- Rear bearing of a robot's ankle: it carries the pivot opposite the servo shaft, so that the leg is held at both ends.
- Datum: middle of the bottom edge, on the sole's top face.
- Sole: 3 mm thick, with slots 4.25 × 3.25 mm at 6.5 mm either side. An M3 screw comes up between them and ends 5.7 mm above the sole.
- Pivot: an M3 screw, fore and aft, 19 mm up. A lock nut leaves it free to turn.
- The leg's rear plate swings on the same screw, 1.2 mm in front. The leg's cross plate passes 27 mm above the pivot.
- Load: up to 3.5 N on the pivot, slow rocking of up to 19 degrees.
- Dry, indoor use; 10,000 a year.

With 3.5 N on a 3 mm screw in a 3 mm plate, the bearing pressure is 3.5 / 9 = 0.4 MPa. Plain acrylic can carry that at slow rocking, so I add no bush. The hole is 3.2 mm, a fine clearance for M3, to limit the play at the ankle.

The top is a half circle of 10.5 mm radius about the pivot. It leaves 8.9 mm of material round the hole and stays far below the cross plate.

The foot of the plate has two 4 mm tabs and a T-slot for an M3 nut. The slot is 8.5 mm deep, 2.8 mm more than the screw needs, and ends 8.9 mm below the pivot hole. The joint comes apart with a screwdriver.

The laser cuts the whole piece from 3 mm sheet, with no second operation.

The part in CadQuery (millimetres):

```python
"""Heel upright."""

import cadquery as cq

T = 3  # cast acrylic sheet
TAB_LEAD = 0.4  # chamfer on the tabs' corners
TSLOT_W = 3.2
TSLOT_DEPTH = 8.5
NUT_SEAT = 2.7  # from a plate's shoulder to the nut in its T-slot
POCKET_W, POCKET_H = 5.8, 2.6  # takes an ISO 4032 M3 nut
ANKLE_H = 19  # above the sole
HEEL_TAB_W, HEEL_TAB_PITCH = 4, 13
PIVOT_HOLE = 3.2
LEG_W = 21


def t_slot(depth=TSLOT_DEPTH):
    """Screw channel and nut pocket, running up from a shoulder at y = 0."""
    channel = cq.Workplane("XY").box(TSLOT_W, depth, T, centered=(True, False, False))
    pocket = (
        cq.Workplane("XY", origin=(0, NUT_SEAT, 0))
        .box(POCKET_W, POCKET_H, T, centered=(True, False, False))
    )
    return channel.union(pocket)


def tabs(width, pitch):
    """Two tabs below a shoulder at y = 0."""
    return (
        cq.Workplane("XY")
        .pushPoints([(-pitch / 2, -T / 2), (pitch / 2, -T / 2)])
        .rect(width, T)
        .extrude(T)
    )


def round_ended(length):
    """A strip of the leg's width, from a shoulder at y = 0 to a half circle about an axis."""
    return (
        cq.Workplane("XY")
        .moveTo(-LEG_W / 2, 0)
        .lineTo(LEG_W / 2, 0)
        .lineTo(LEG_W / 2, length)
        .threePointArc((0, length + LEG_W / 2), (-LEG_W / 2, length))
        .close()
        .extrude(T)
    )


plate = (
    round_ended(ANKLE_H)
    .union(tabs(HEEL_TAB_W, HEEL_TAB_PITCH))
    .edges("|Z")
    .edges("<Y")
    .chamfer(TAB_LEAD)
    .cut(t_slot())
    .cut(cq.Workplane("XY").center(0, ANKLE_H).circle(PIVOT_HOLE / 2).extrude(T))
)

result = plate
```
